Owners set the mower's cutting height by turning a vertical screw from above, under a hatch. Please design what they hold.

Heights are from the top of the screw's bearing, a plastic boss 19 mm across with a 12.3 mm hole. The screw's 12 mm shank ends level with it. Above that stands a hexagon, 9 mm across flats and 13 mm tall, with an M4 thread in its end. The cutter unit, about 12 N, hangs on the screw, and your part must carry it on the bearing's top. The floor around lies 8.5 mm lower and has marks at 29 mm radius, one every 60 degrees, each worth 0.5 mm of height. The closed hatch leaves 25 mm.

Turning takes up to 0.5 N m, for 13 turns end to end, with wet or gloved fingers. It must be easy to spot. Rain can get in. Volume is 20,000 a year.

At 46 mm across, 0.5 N m takes 0.5 / 0.023 = 22 N at the rim, easy for fingers over 13 turns. Eight rounded scallops give wet gloves a hold. It is 18 mm tall, which leaves 7 mm under the hatch.

Inside, the knob is a shell with 2.5 mm walls, so that it doesn't sink in moulding. A central boss holds a 9.3 mm hexagon pocket over the screw's full 13 mm. The boss is 15 mm across at its foot, wider than the bearing's 12.3 mm hole, so it rests on the bearing and carries the cutter's 12 N at about 0.2 MPa.

An M4 screw goes down through the top into the shaft, with its head sunk in a 9 mm recess. A groove 12 mm long in the top points to the marks on the floor.

I use ASA in orange: it keeps its colour outdoors and needs no paint.

The model, in CadQuery:

```python
"""Height knob. z = 0 is the ground; the top of the screw's bearing is at KNOB_Z."""

import math
import cadquery as cq

DRAFT = 1
SCREW_CLEAR = 4.5
KNOB_Z = 229
KNOB_AF = 9
KNOB_D = 46
KNOB_H = 18

LID_WALL = 2.5
KNOB_SEAT = KNOB_Z + 13


def grip(inset=0):
    """The outline of the grip, moved in by the inset."""
    return (
        cq.Sketch()
        .circle(KNOB_D / 2 - inset)
        .parray(KNOB_D / 2 + 4.5, 0, 360, 8)
        .circle(7 + inset, mode="s")
        .reset()
        .vertices()
        .fillet(4 - inset)
        .reset()
        .moved(cq.Location((0, 0, 0), (0, 0, 1), 22.5))
    )


def cone(d, tip, root, draft=DRAFT):
    """A round solid from the height tip to the height root, d across at its tip."""
    h = abs(root - tip)
    return cq.Workplane(
        obj=cq.Solid.makeCone(
            d / 2,
            d / 2 + h * math.tan(math.radians(draft)),
            h,
            cq.Vector(0, 0, tip),
            cq.Vector(0, 0, 1 if root > tip else -1),
        )
    )


top = KNOB_Z + KNOB_H
base = cq.Workplane("XY", origin=(0, 0, KNOB_Z))

cavity = base.placeSketch(grip(LID_WALL)).extrude(KNOB_H - LID_WALL, taper=2)
hexagon = base.polygon(6, (KNOB_AF + 0.3) * 2 / math.sqrt(3)).extrude(KNOB_SEAT - KNOB_Z, taper=0.5)
screw_hole = cq.Workplane("XY", origin=(0, 0, KNOB_SEAT)).circle(SCREW_CLEAR / 2).extrude(top - KNOB_SEAT)
pointer = (
    cq.Workplane("XY")
    .rect(1.2, 12)
    .extrude(0.5, taper=3)
    .rotate((0, 0, 0), (1, 0, 0), 180)
    .translate((0, KNOB_D / 2 - 9, top))
)

knob = (
    base.placeSketch(grip())
    .extrude(KNOB_H, taper=2)
    .cut(cavity)
    .union(cone(KNOB_AF + 6, KNOB_Z, top - 1))
    .cut(hexagon)
    .cut(screw_hole)
    .cut(cone(9, KNOB_SEAT + LID_WALL, top, 3))
    .cut(pointer)
)

result = knob
```
